Design the lowest board of a small pump bellows, 100 a year, for rooms between 40 and 75 % humidity. Measure from the hinge line, positive toward the moving end. A block 22 mm long and 60 mm wide is glued on top from −22 to 0, and a leather skin is glued round the board's edge out to 80, at the same 60 mm width. The board lies on a flat deck. One 3 mm screw comes up through deck and board into the block at −11, 20 mm to the right of the centre line, seen from above and looking toward the moving end; the other goes down into the deck at −44 on the centre line. A reservoir overhead reaches back to −38, and the screwdriver must pass behind it. The air pressure is about 0.5 kPa.

The leather must stay airtight on the board's edge through damp and dry seasons, so the board is plywood, which hardly changes width. At 0.5 kPa the air pushes on it with only 2.4 N, and 6 mm is ample; it also gives the skin a 6 mm edge to be glued to.

The main part is 60 mm wide and runs from −22 to 80, flush with the block. Behind the block an ear 20 mm wide reaches back to −53. It carries the second screw out from under the reservoir, so the bellows can be fixed or removed as a finished unit. The screw's hole is countersunk from above, and its head clears the reservoir by about 3 mm.

The other hole is a plain 3.2 mm, since that screw only passes through on its way into the block. The outline is routed, with the ear's corners rounded to 5 mm.

The part in build123d (millimetres):

```python
"""Bellows base."""

import math
from build123d import *

def sin(angle):
    return math.sin(math.radians(angle))


def tan(angle):
    return math.tan(math.radians(angle))


CLEARANCE = {2: 2.2, 2.2: 2.4, 2.5: 2.7, 3: 3.2}  # ISO 273, fine
SUNK = {2: 4.2, 2.5: 5.2, 3: 6.2}  # countersinks for wood screws
BELLOWS_W = 60
BELLOWS_L = 80
BOARD_T = 6
BLOCK_L = 22
BASE_EAR = 31
BASE_EAR_W = 20
BASE_SCREWS = [(-11, -20), (9 - BLOCK_L - BASE_EAR, 0)]
BASED = (Align.CENTER, Align.CENTER, Align.MIN)
DOWN = Vector(0, 0, -1)


def route(corners, closed=False):
    """Lines through corners (point, radius), rounded at those that have a radius."""
    legs, count = [], len(corners)
    for k, (point, radius) in enumerate(corners):
        if not radius:
            legs.append([point])
            continue
        a, b = (corners[k - 1][0] - point).normalized(), (corners[(k + 1) % count][0] - point).normalized()
        half = a.get_angle(b) / 2
        legs.append([point + a * (radius / tan(half)), point + (a + b).normalized() * (radius / sin(half) - radius), point + b * (radius / tan(half))])
    edges = []
    for k, leg in enumerate(legs):
        if len(leg) == 3:
            edges.append(Edge.make_three_point_arc(*leg))
        if (closed or k < count - 1) and (legs[(k + 1) % count][0] - leg[-1]).length > 1e-5:
            edges.append(Edge.make_line(leg[-1], legs[(k + 1) % count][0]))
    return Wire(edges)


def level(corners):
    return [(c, 0) if isinstance(c, Vector) else c if isinstance(c[0], Vector) else (Vector(c[0], c[1]), c[2] if len(c) > 2 else 0) for c in corners]


def facing_up(wire):
    face = Face(wire)
    return face if face.normal_at().Z > 0 else -face


def outline(*corners):
    """A closed figure through corners (x, y) or (x, y, radius)."""
    return facing_up(route(level(corners), closed=True))


def drill(diameter, at, along, depth, sunk=0):
    """A hole from at; sunk is the diameter of its countersink."""
    with Locations(Plane(Vector(at), z_dir=along)):
        Cylinder(diameter / 2, depth, align=BASED, mode=Mode.SUBTRACT)
        if sunk:
            Cone(sunk / 2, diameter / 2, (sunk - diameter) / 2, align=BASED, mode=Mode.SUBTRACT)


def pierce(diameter, *places):
    """Holes right through, along Z."""
    with Locations(*places):
        Hole(diameter / 2)


with BuildPart() as piece:
    half, ear = BELLOWS_W / 2, BASE_EAR_W / 2
    side = [(BELLOWS_L, half), (-BLOCK_L, half), (-BLOCK_L, ear, 5), (-BLOCK_L - BASE_EAR, ear, 5)]
    extrude(outline(*side, *[(x, -y, *radius) for x, y, *radius in side[::-1]]), BOARD_T)
    pierce(CLEARANCE[3], BASE_SCREWS[0])
    drill(CLEARANCE[3], (*BASE_SCREWS[1], BOARD_T), DOWN, BOARD_T, sunk=SUNK[3])

result = piece.part
```
